- A vacuum pipe is held between two acetal blocks, which four long bolts squeeze against a steel upright. This part lies under the bolt heads, on the free side.
- The block's outer face is 76 mm wide and 30 mm high. Datum: its middle.
- The M6 bolts pass at 31 mm to the sides and 8 mm above and below, each tightened to about 2 kN, with washers 12 mm across.
- Acetal creeps, and the pipe must stay tight for years while the hose tugs at it.
- The pedestal's top lies 79 mm below the datum, and the upright ends 29 mm above it. Over and under the block the pipe's elbows, 50 mm across, come within 6 mm of the outer face's plane; nothing else is near.
- Visible, in a dusty hall; 300 a year.

Under a bare washer, each bolt would press the acetal with 2,000 / 79 mm² = 25 MPa, and it would creep until the pipe came loose. Spread evenly over the whole face, less its holes, the load would be 8,000 / 2,143 mm² = 3.7 MPa, but a 3 mm plate bends too much for that. It widens each washer's print at about 45 degrees, from 12 to 18 mm. Less the hole, and what falls past the block's edges or on the next bolt's share, that leaves 184 mm² to a bolt: 2,000 / 184 = 11 MPa, under half of what a bare washer gives.

It is a flat piece of 3 mm S235, cut by laser and painted to match the upright. The four 6.6 mm holes are cut in the same pass, so nothing is left to machine.

The width equals the block's 76 mm. The height is 58 mm, which brings the top edge level with the upright's, so the plate stands 14 mm past the block above and below, 6 mm clear of the elbows. Corners are rounded by 4 mm, since people reach past it.

The model, in CadQuery:

```python
"""Clamp plate, drawn lying flat: its origin is the datum, z = 0 lies on the block, and y is up."""

import cadquery as cq

CLEARANCE = {2: 2.4, 2.5: 2.9, 3: 3.4, 4: 4.5, 5: 5.5, 6: 6.6, 8: 9, 10: 11}


def four(u, v):
    return [(a * u, b * v) for a, b in ((1, 1), (-1, 1), (-1, -1), (1, -1))]


ADAPTER_PLATE = dict(thick=20)  # it lies on the pedestal's top, and the clamp's z is measured from its upper face
CLAMP = dict(z=59, long=76, bolts=four(31, 8), plate=3)
STAND = dict(high=108)  # the bent upright that carries the clamp

CLAMP_HIGH = CLAMP["z"] + ADAPTER_PLATE["thick"]  # above the pedestal's top

plate = (
    cq.Workplane("XY")
    .rect(CLAMP["long"], 2 * (STAND["high"] - CLAMP_HIGH))
    .extrude(CLAMP["plate"])
    .edges("|Z")
    .fillet(4)
    .faces(">Z")
    .workplane(origin=(0, 0, 0))
    .pushPoints(CLAMP["bolts"])
    .hole(CLEARANCE[6])
)

result = plate
```
